In our pipette the plunger's upper stop is a nut that rises and falls on the setting spindle but must not turn. One turn moves it 0.5 mm, worth 1 µL; play in its guide should cost no more than about 0.01 µL.

Zero is the underside of the spindle's collar, on the axis.

- **Spindle:** M6 × 0.5 down to −14.1, with a 0.4 mm end chamfer.
- **Plunger rod:** 3 mm across, passes through. Its head, 5.9 mm across the flat, presses up on the nut with at most 0.156 N/mm × 33.5 mm = 5.2 N. That face must stand at −18.1 for 20 µL and 9 mm lower for 2 µL. One spare turn is needed beyond each, then a firm stop: the collar above, the frame's plate at −27.6 below.
- **Plate:** has a 6.8 mm hole.
- **Frame ribs:** 8.2 mm apart at the plate, 8.8 at the collar.
- **Guide slot:** 5.8 to 9 mm behind the axis, 3.1 mm wide at the plate, 3.7 at the collar.

Torque at the stops: 50 N·mm. Steam at 121 °C. 50,000 a year.

The length between rod face and collar is the volume setting, so the nut must hold its size through steam. PPS-GF40 does. I mould the nut with a plain bore, then drill and tap it, because a 0.5 mm pitch is too fine to mould.

- **Length:** 18.1 − 0.5 = 17.6 mm. That leaves one spare turn above and 27.6 − 17.6 = 10 mm of travel, or 20 turns in all.
- **Body:** 8.2 mm across at the top and 7.8 at the foot, tapering with the ribs beside it. The foot is wider than the plate's hole, so it lands on the plate.
- **Floor:** 1.5 mm thick round a 3.2 mm hole. The rod's head bears on 19 mm²: 5.2/19 = 0.3 MPa.
- **Tongue:** 3.2 mm wide and 3 mm high, at the top end, reaching 8.6 mm behind the axis. With up to 0.4 mm of play at about 7.2 mm, the nut turns 3°, or 0.01 µL. At the stops it carries 50/7.2 = 7 N, which gives 7 × 3.1/5.1 = 4 MPa of bending at its root.
- **Thread:** starts 3 mm above the foot. At 2 µL some 4 mm is engaged.

The model, in build123d:

```python
"""Travelling nut, its foot at z = 0 and its tongue toward +y, the back.

At 20 µL the foot stands 18.1 mm below the spindle's collar.
THRUST_H (the collar), PLATE_H (the plate's underside), ROD_H and NUT_H count from the handle's foot, 68.6 mm below the collar.
"""

from build123d import *

DRAFT = 0.6
PLAY = 0.2  # across a running fit
STROKE = 10
LEAD = 0.5
OVER = LEAD
PLATE_H = 39
SPINDLE_D = 6
THRUST_H = 68.6
ROD_H = PLATE_H + STROKE
ROD_D = 3
ROD_HEAD_T = 1.5
NUT_H, NUT_D, NUT_FLOOR, NUT_PLAIN, TONGUE_W, TONGUE_Y = ROD_H + ROD_HEAD_T, 8.2, 1.5, 3, 3.2, 8.6
NUT_L = THRUST_H - OVER - NUT_H
CUT = Mode.SUBTRACT


def turn(*points, mode=Mode.ADD):
    """Revolves an outline of (diameter, height) about z."""
    with BuildSketch(Plane.XZ) as outline:
        Polygon(*[(d / 2, h) for d, h in points], align=None)
    revolve(outline.sketch, Axis.Z, mode=mode)


def post(d, start, end, *places, taper=DRAFT, mode=Mode.ADD):
    """Round bosses or holes, d across at the start and narrowing toward the end."""
    with BuildSketch(Plane.XY.offset(start)) as ends:
        with Locations(*places or [(0, 0)]):
            Circle(d / 2)
    extrude(ends.sketch, end - start, taper=taper, mode=mode)


def prism(plane, points, start, end, taper=0, mode=Mode.ADD):
    """Extrudes a polygon between two offsets of a plane."""
    with BuildSketch(plane.offset(start)) as outline:
        Polygon(*points, align=None)
    extrude(outline.sketch, end - start, dir=plane.z_dir, taper=taper, mode=mode)


def rectangle(us, vs):
    (left, right), (low, high) = sorted(us), sorted(vs)
    return [(left, low), (right, low), (right, high), (left, high)]


def block(xs, ys, hs, taper=0, mode=Mode.ADD):
    prism(Plane.XY, rectangle(xs, ys), *hs, taper, mode)


tapped = True

length, core = NUT_L, SPINDLE_D - LEAD
with BuildPart() as nut:
    post(NUT_D, length, 0)
    block((-TONGUE_W / 2, TONGUE_W / 2), (3.5, TONGUE_Y), (length - 3, length))
    post(core - 0.2, length, NUT_FLOOR + 0.6, mode=CUT)
    post(ROD_D + PLAY, 0, length, taper=0, mode=CUT)
    if tapped:
        turn((0, length), (SPINDLE_D, length), (SPINDLE_D, NUT_PLAIN), (core, NUT_PLAIN), (core, NUT_FLOOR + 0.7), (0, NUT_FLOOR + 0.7 - 0.3 * core), mode=CUT)

result = nut.part
```
